- Left long member of a spraying drone's ladder frame; it joins two corner castings and carries half the tank.
- Datum: beam centre; x outboard, y to the tail, z up.
- Castings: shoulders at y = ±305, 40 wide and 70 high. Plugs of 35.5 × 65.5 mm reach 42 mm in, with M6 threads above and below at y = ±273 and ±295.
- Load cells on top (z = 35), M4 at y = −138.6, −78.6, 132 and 192. Nose cover, M4 at y = −243.
- Arm clips on the outer face (x = 20), M4 at (y, z) = (−121.6, 6), (−85.5, −6), (85.5, 6), (121.6, −6).
- Battery guide on the inner face, M5 into the front plug at (−279.4, 28) and (−289.3, −28).
- Leads run through the inside.
- Bending: 562 N m at the load cells.
- Outdoors, with fertiliser. 300 a year.

The castings' shoulders and plugs leave 2.25 mm on each side. I give 2 mm to the wall and 0.25 mm to structural epoxy. That makes a 70 × 40 × 2 mm box, 610 mm long, in 6061-T6, open inside for the leads.

Its section modulus is 7790 mm³, so 562 N m gives 72 MPa, and about 78 MPa where a 6 mm hole weakens the top wall. That is far below yield.

The section is stock: sawn square, drilled in a jig and anodised. Nothing is welded, so the temper stays.

A 2 mm wall holds fewer than three turns of an M4 thread. The nine M4 points are therefore 6 mm holes for rivet nuts. The M6 and M5 screws pass through clearance holes into the castings, which have the depth for a thread.

The model, in build123d:

```python
"""Side beam left."""

from collections import namedtuple
from functools import cache
from math import cos, radians, sin
from build123d import *

FRONT = -1
REAR = 1
LEFT = 1
ENDS = (FRONT, REAR)
FRAME_SLOPE = 10
FRAME = Location((0, -46, 563), (FRAME_SLOPE, 0, 0))
BEAM_W, BEAM_H, BEAM_R = 40, 70, 3
BEAM_WALL = 2
BEAM_X, CROSS_Y = 200, 395
SIDE_L, CROSS_L = 610, 330
PLUG_SCREWS = (10, 32)
RIVET_NUT_HOLE = 6
PIVOT = (266, 355, 15)
HINGE_LEAN = 18.5
SPREAD = {FRONT: 33, REAR: 36.5}
FOLDED = 87
ARM_OFFSET = 38
BAND_X = 236
CLIP_BOLTS = 19
COVER_WELL = (BEAM_X, -243)  # on the frame
BATTERY_Y = -326
GUIDE_SCREW_Z = 28
TANK_SEATS = {FRONT: 630, REAR: 677}
CELL_SCREWS = 60
CELL_HEAD = 16
CELL_H = 40
TANK_FOOT_FLOOR = 4
CELL_Y = {end: (z - TANK_FOOT_FLOOR - CELL_HEAD / 2 - FRAME.position.Z - (BEAM_H / 2 + CELL_H) * cos(radians(FRAME_SLOPE))) / sin(radians(FRAME_SLOPE)) for end, z in TANK_SEATS.items()}
ADD = Mode.ADD
CUT = Mode.SUBTRACT
PITCH = {3: 0.5, 4: 0.7, 5: 0.8, 6: 1, 8: 1.25, 12: 1.5, 36: 1.5}
CLEAR = {3: 3.4, 4: 4.5, 5: 5.5, 6: 6.6, 8: 8.4}


def facing(point, way):
    """A place at the point, with its z along the way."""
    return Plane(origin=point, z_dir=way).location


def sketch(outline, plane=Plane.XY):
    """A face from corners (u, v) or (u, v, radius)."""
    area = sum(a[0] * b[1] - b[0] * a[1] for a, b in zip(outline, [*outline[1:], outline[0]]))
    with BuildSketch() as face:
        Polygon(*[p[:2] for p in outline[::1 if area > 0 else -1]], align=None)
        for u, v, *radius in outline:
            if radius and radius[0]:
                fillet(face.vertices().sort_by_distance((u, v, 0))[0], radius[0])
    return plane * face.sketch


def oblong(width, length, radius=0, centre=(0, 0)):
    return [(centre[0] + i * width / 2, centre[1] + j * length / 2, radius) for i, j in ((-1, -1), (1, -1), (1, 1), (-1, 1))]


def prism(outline, start, end, plane=Plane.XY, taper=0, mode=ADD):
    """Extrudes corners or a sketch from start to end; a taper narrows it toward the end."""
    face = sketch(outline) if isinstance(outline, list) else outline
    face = plane.offset(start) * face
    if taper and end < start:
        return add(mirror(extrude(face, start - end, taper=taper, mode=Mode.PRIVATE), plane.offset(start), mode=Mode.PRIVATE), mode=mode)
    return extrude(face, abs(end - start), dir=plane.z_dir * (1 if end > start else -1), taper=taper, mode=mode)


Bore = namedtuple("Bore", "at d depth kind through", defaults=("drill", True))  # runs along -z of its place; kind: drill, tap, ream


def bores(holes):
    """Cuts holes; a blind thread has three more pitches of tap drill under it."""
    tools = []
    for hole in holes:
        tools.append(hole.at * Solid.make_cylinder(hole.d / 2, hole.depth + 2, Plane((0, 0, -hole.depth))))
        if hole.kind == "tap" and not hole.through:
            tools.append(hole.at * Solid.make_cylinder((hole.d - PITCH[hole.d]) / 2, 3 * PITCH[hole.d] + 1, Plane((0, 0, -hole.depth - 3 * PITCH[hole.d]))))
    add(tools, mode=CUT)


def hinge_place(side, end):
    """On the frame: z is the pin, x runs out along the open arm."""
    return Pos(side * PIVOT[0], end * PIVOT[1], end * PIVOT[2]) * Rot(-HINGE_LEAN, 0, 0) * Rot(0, 0, end * SPREAD[end] if side == LEFT else 180 - end * SPREAD[end])


def folded_band(end):
    """Where the band of a folded left arm lies, on the frame."""
    return (hinge_place(LEFT, end) * Rot(0, 0, -end * (SPREAD[end] + FOLDED)) * Pos(BAND_X, end * ARM_OFFSET, 0)).position


CLIP_RISE = folded_band(REAR).Z / cos(radians(HINGE_LEAN))


def clip_place(side, end):
    """On the frame, at the middle of the beam's outer face: x points out, y toward the jaws."""
    band, way = folded_band(end), Vector(0, sin(radians(HINGE_LEAN)), cos(radians(HINGE_LEAN))) * end
    return Plane(origin=Vector(side * (BEAM_X + BEAM_W / 2), band.Y, band.Z) - way * CLIP_RISE, x_dir=(side, 0, 0), z_dir=Vector(side, 0, 0).cross(way)).location


def plug_screws(side, end):
    """Heads of the screws that hold the side beam and the cross beam on one node, on the frame."""
    spots = [(side * BEAM_X, end * (SIDE_L / 2 - s)) for s in PLUG_SCREWS] + [(side * (CROSS_L / 2 - s), end * CROSS_Y) for s in PLUG_SCREWS]
    return [facing((x, y, up * BEAM_H / 2), (0, 0, up)) for x, y in spots for up in (1, -1)]


def guide_screws(side):
    y = lambda z: (BATTERY_Y - FRAME.position.Y + z * sin(radians(FRAME_SLOPE))) / cos(radians(FRAME_SLOPE))
    return [facing((side * (BEAM_X - BEAM_W / 2), y(z), z), (-side, 0, 0)) for z in (GUIDE_SCREW_Z, -GUIDE_SCREW_Z)]


def clip_bolts(side, end):
    return [clip_place(side, end) * facing((0, 0, z), (1, 0, 0)) for z in (-CLIP_BOLTS, CLIP_BOLTS)]


def cell_place(side, end):
    return Pos(side * BEAM_X, CELL_Y[end], BEAM_H / 2)


def beam_nuts(side):
    """Rivet nuts for the load cells, the arm clips and the nose cover, on the frame."""
    cells = [cell_place(side, end) * Pos(0, y * CELL_SCREWS / 2) for end in ENDS for y in (-1, 1)]
    return cells + [p for end in ENDS for p in clip_bolts(side, end)] + [Pos(side * COVER_WELL[0], COVER_WELL[1], BEAM_H / 2)]


def side_beam_holes(side):
    home = Pos(-side * BEAM_X, 0, 0)
    plugs = [p for end in ENDS for p in plug_screws(side, end)[:4]]
    return ([Bore(home * p, CLEAR[6], BEAM_WALL + 1) for p in plugs] + [Bore(home * p, CLEAR[5], BEAM_WALL + 1) for p in guide_screws(side)]
            + [Bore(home * p, RIVET_NUT_HOLE, BEAM_WALL + 1) for p in beam_nuts(side)])


@cache
def make_side_beam(side):
    with BuildPart() as beam:
        prism(oblong(BEAM_W, BEAM_H, BEAM_R), -SIDE_L / 2, SIDE_L / 2, Plane.XZ)
        prism(oblong(BEAM_W - 2 * BEAM_WALL, BEAM_H - 2 * BEAM_WALL, BEAM_R - BEAM_WALL), -SIDE_L / 2, SIDE_L / 2, Plane.XZ, mode=CUT)
        bores(side_beam_holes(side))
    return beam.part


result = make_side_beam(LEFT)
```
